- The upright wall of a right foot support on a motor-driven pedal. It guides heel and both sides of a shoe up to 105 mm wide, inside a 5 mm liner. A carer lifts the foot in from outside.
- Datum: the pedal's axis, on the inner side of the foot; x toward the heel, z up.
- Pedal housing: 60 mm flat face, four M4 screws at 25 mm radius; the spindle's end needs 20 mm clear.
- Sole plate: 4 mm, underside at z −105, joined to this part along both sides and the heel; the toe is open.
- Calf guide pivot: M6 at x 46, z 26.5, inner side.
- Foot strap: 40 x 2 mm, through the inner side at x 37, z −84, leaning 22°; two M5 screws, 22 mm apart, clamp its end.
- Strap patch: two 4 mm rivets, outer side, at x 54, z −83 and −61.
- Load: 300 N down, 69 mm outside the housing's face.
- 800 a year.

All the load hangs from the inner side, so that side is tall and rises to 49 mm above the axis round the housing and calf pivot. From there the rim falls round the heel to a low outer side, over which the foot is lifted.

One strip of 4 mm 5052-H32 makes the whole wall. It is laser cut flat with all holes, then rolled round the heel at 69 mm outside radius. That gives 138 mm over all and 120 mm inside the liner. The alloy bends and welds well.

The moment is 300 × 0.069 = 20.7 N m. Under the pedal housing it gathers into about 60 mm of wall: 60 × 4² / 6 = 160 mm³, so some 130 MPa against a yield of about 190. Along the sole's weld it is 42 MPa, where heat softens the alloy to a yield of perhaps 65. Both margins are thin, and a load test must confirm them.

The model, in build123d:

```python
"""Right shell wall."""

import math
from build123d import *

LEFT, RIGHT = -1, 1
SIDES = (LEFT, RIGHT)
HUB_SCREW_R = 25
HUB_HOLE = 20
SHELL_W = 138
TOE = -123
HEEL = 62
SOLE = -105
INNER_RIM = ((TOE, -90), (-113, -45), (-84, 3), (-12, 47), (HEEL, 36))
OUTER_RIM = ((TOE, -90), (-100, -72), (-70, -61), (HEEL, -44))
HEEL_RIM = (36, 22, -1, -22, -33, -36, -36, -37, -38, -39, -41, -42, -44)  # every 15 degrees round the heel
SHELL_T = 4
PATCH = (66, -72)
PATCH_HOLES = ((-12, -11), (-12, 11))
STRAP_SLOT, STRAP_SLOT_SIZE, STRAP_LEAN = (37, -84), (44, 7), 22  # in the inner wall
STRAP_TAIL, STRAP_PLATE, STRAP_SCREW_PITCH = 25, (40, 16, 2), 22  # the strap's end is clamped on the crank's side of that wall
CALF_PIVOT = 53
CALF_PIVOT_ANGLE = 30


def polar(length, angle, start=(0, 0)):
    return start[0] + length * math.cos(math.radians(angle)), start[1] + length * math.sin(math.radians(angle))


def circle_of(radius, count, start=0):
    return [polar(radius, start + 360 * k / count) for k in range(count)]


CALF_AT = polar(CALF_PIVOT, CALF_PIVOT_ANGLE)


def section(points, plane=Plane.XZ):
    with BuildSketch(plane) as sketch:
        with BuildLine():
            Polyline(*points, close=True)
        make_face()
    return sketch.sketch


HUB_SCREWS = circle_of(HUB_SCREW_R, 4)
STRAP_PLATE_AT = polar(STRAP_TAIL - STRAP_PLATE[1] / 2, 90 + STRAP_LEAN, STRAP_SLOT)
STRAP_SCREWS = [(side * STRAP_SCREW_PITCH / 2, 0) for side in SIDES]
WALL_HOLES = ([(4.5, at) for at in HUB_SCREWS] + [(HUB_HOLE, (0, 0)), (6.6, CALF_AT)] + [(5, polar(x, STRAP_LEAN, STRAP_PLATE_AT)) for x, _ in STRAP_SCREWS],
              [(4.2, (PATCH[0] + x, PATCH[1] + z)) for x, z in PATCH_HOLES])
side = RIGHT
inset = 0
thickness = SHELL_T
bottom = SOLE
holes = WALL_HOLES

radius, heel = SHELL_W / 2 - inset, Pos(HEEL, -SHELL_W / 2)
with BuildPart() as wall:
    with BuildSketch(heel * Plane.XY.offset(bottom)):
        Circle(radius)
        Circle(radius - thickness, mode=Mode.SUBTRACT)
        split(bisect_by=Plane.YZ)
    extrude(amount=max(HEEL_RIM) - bottom + 5)
    step = 180 / (len(HEEL_RIM) - 1)
    above = [heel * Rot(Z=90 - k * step) * section([(radius - 8, z), (radius + 3, z), (radius + 3, 60), (radius - 8, 60)]) for k, z in enumerate(HEEL_RIM)]
    loft(above, mode=Mode.SUBTRACT)
    for rim, y in ((INNER_RIM, inset), (OUTER_RIM, SHELL_W - inset - thickness)):
        with BuildSketch(Plane.XZ.offset(y)):
            with BuildLine():
                Polyline(rim[-1], (HEEL, bottom), (TOE, bottom), rim[0])
                ThreePointArc(*rim[:3])
                ThreePointArc(*rim[2:]) if rim is INNER_RIM else Line(*rim[2:])
            make_face()
            for d, at in holes[rim is OUTER_RIM]:
                with Locations(at):
                    Circle(d / 2, mode=Mode.SUBTRACT)
            if rim is INNER_RIM:
                with Locations(STRAP_SLOT):
                    RectangleRounded(*STRAP_SLOT_SIZE, 1.5, rotation=STRAP_LEAN, mode=Mode.SUBTRACT)
        extrude(amount=thickness, dir=(0, -1, 0))
    if side == RIGHT:
        mirror(about=Plane.XZ, mode=Mode.REPLACE)

result = wall.part
```
